Background: the first gear of a robot servo's train is an aluminium wheel with a small pinion on top, turning free on a fixed pin. This is the pinion. Heights count from the wheel's upper face.
- Wheel: 0.8 mm thick, bore 2.78 H6. The joint carries 0.019 N m.
- Pin: 1.5 mm h4, hardened, pushed in from above once the gear is in place.
- Driven wheel: module 0.3, 39 teeth, 20 degrees, shifted inward by 0.45 module, 7.5 mm away, heights 0.3 to 1.3.
- Another gear on the same pin turns more slowly. Its toothed end (roots 3.76 mm across) must be carried at height 1.6.
- Up to 3,840 rpm, greased, both directions.
- 20,000 a year.

The centres leave eleven teeth, shifted outward by 0.45 module to match the wheel and avoid undercut. The force is 0.019 / 0.00165 = 12 N, about 120 MPa at the root. Wear in the bore matters more: it runs on a hardened pin, so the pinion is case-hardened steel.

The bore is 1.52 mm, for 0.02 of play, and leaves 0.65 mm under the teeth. Below them, a ground seat of 2.80 mm presses into the wheel with up to 0.02 mm of interference.

The teeth are 1.35 mm long. Above them a plain nose, 2.75 mm across and 0.25 long, carries the next gear. Teeth running up to that face would be 4.17 mm across and rub on the other gear's tooth gaps; the nose meets only its solid ring.

Seat and nose are both smaller than the 2.82 mm root circle, so the hob passes straight over them. The nose's bore has a 0.3 mm chamfer for the pin.

The part in CadQuery (millimetres):

```python
"""First pinion."""

import math
import cadquery as cq

LEAD_IN = 0.3
THIN_LEAD_IN = 0.2
STAGES = {1: (0.3, 9, 41), 2: (0.3, 11, 39), 3: (0.3, 11, 39), 4: (0.4, 11, 36)}
PRESSURE_ANGLE = 20
SHIFT = 0.45  # pinions out, wheels in
PINION_BACKLASH = 0.005
DECK_TOP = 12.0
GAP = 0.2  # between faces that pass each other
WHEEL_GAP = 0.3  # between wheels; end play and rocking on the pins leave 0.12 of it
FIRST_Z, FIRST_FACE = DECK_TOP + GAP, 0.8
SECOND_Z, SECOND_FACE = FIRST_Z + FIRST_FACE + WHEEL_GAP, 1.0
OUTPUT_Z = SECOND_Z + SECOND_FACE + WHEEL_GAP
NOSE_D, NOSE_L = 2.75, 0.25  # on the first pinion: it keeps the third pinion's teeth off the second wheel
FIRST_PINION_FACE = OUTPUT_Z - NOSE_L - FIRST_Z - FIRST_FACE
SMALL_SEAT_D = 2.78
SEAT_PRESS = {2: 0.02, 3: 0.016, 4: 0.02}  # by the pinion's stage: its ground seat is this much over the wheel's bore, and carries the torque
CENTRE_PIN = (1.5, 11.5)
GEAR_PLAY = 0.02


def tip_d(module, teeth, shift):
    return module * (teeth + 2 + 2 * shift)


def polar(r, degrees):
    return r * math.cos(math.radians(degrees)), r * math.sin(math.radians(degrees))


def toothed(module, teeth, shift, backlash):
    """Involute outline with a tooth on +x."""
    angle = math.radians(PRESSURE_ANGLE)
    pitch_r = module * teeth / 2
    base_r, root_r = pitch_r * math.cos(angle), pitch_r + module * (shift - 1.25)
    tip_r = tip_d(module, teeth, shift) / 2
    thickness = module * (math.pi / 2 + 2 * shift * math.tan(angle)) - backlash

    def half_tooth(r):
        roll = math.acos(min(base_r / r, 1))
        return math.degrees(thickness / (2 * pitch_r) + math.tan(angle) - angle - math.tan(roll) + roll)

    foot_r = root_r + 0.25 * module  # below it the gap is rounded
    flank = [(r, half_tooth(r)) for r in (foot_r + (tip_r - foot_r) * k / 5 for k in range(6))]
    plan = cq.Workplane("XY").moveTo(*polar(foot_r, -flank[0][1]))
    for tooth in range(teeth):
        turn, step = tooth * 360 / teeth, 360 / teeth
        rising = [polar(r, turn - half) for r, half in flank]
        falling = [polar(r, turn + half) for r, half in reversed(flank)]
        plan = (
            plan.spline(rising[1:], includeCurrent=True)
            .threePointArc(polar(tip_r, turn), falling[0])
            .spline(falling[1:], includeCurrent=True)
            .threePointArc(polar(root_r, turn + step / 2), polar(foot_r, turn + step - flank[0][1]))
        )
    return plan.close()


def pinion_teeth(stage):
    module, teeth, _ = STAGES[stage]
    return toothed(module, teeth, SHIFT, PINION_BACKLASH)


stage = 2
face = FIRST_PINION_FACE
seat_d = SMALL_SEAT_D
seat_l = FIRST_FACE
pin_d = CENTRE_PIN[0]
nose_l = NOSE_L

seat = (
    cq.Workplane("XY")
    .circle((seat_d + SEAT_PRESS[stage]) / 2)
    .extrude(-seat_l)
    .faces("<Z")
    .edges()
    .chamfer(THIN_LEAD_IN)
)
nose = cq.Workplane("XY", origin=(0, 0, face)).circle(NOSE_D / 2).extrude(nose_l)

result = (
    pinion_teeth(stage)
    .extrude(face)
    .union(seat)
    .union(nose)
    .faces(">Z")
    .workplane(origin=(0, 0, 0))
    .hole(pin_d + GEAR_PLAY)
    .faces(">Z")
    .edges(cq.selectors.RadiusNthSelector(0))
    .chamfer(LEAD_IN)
)
```
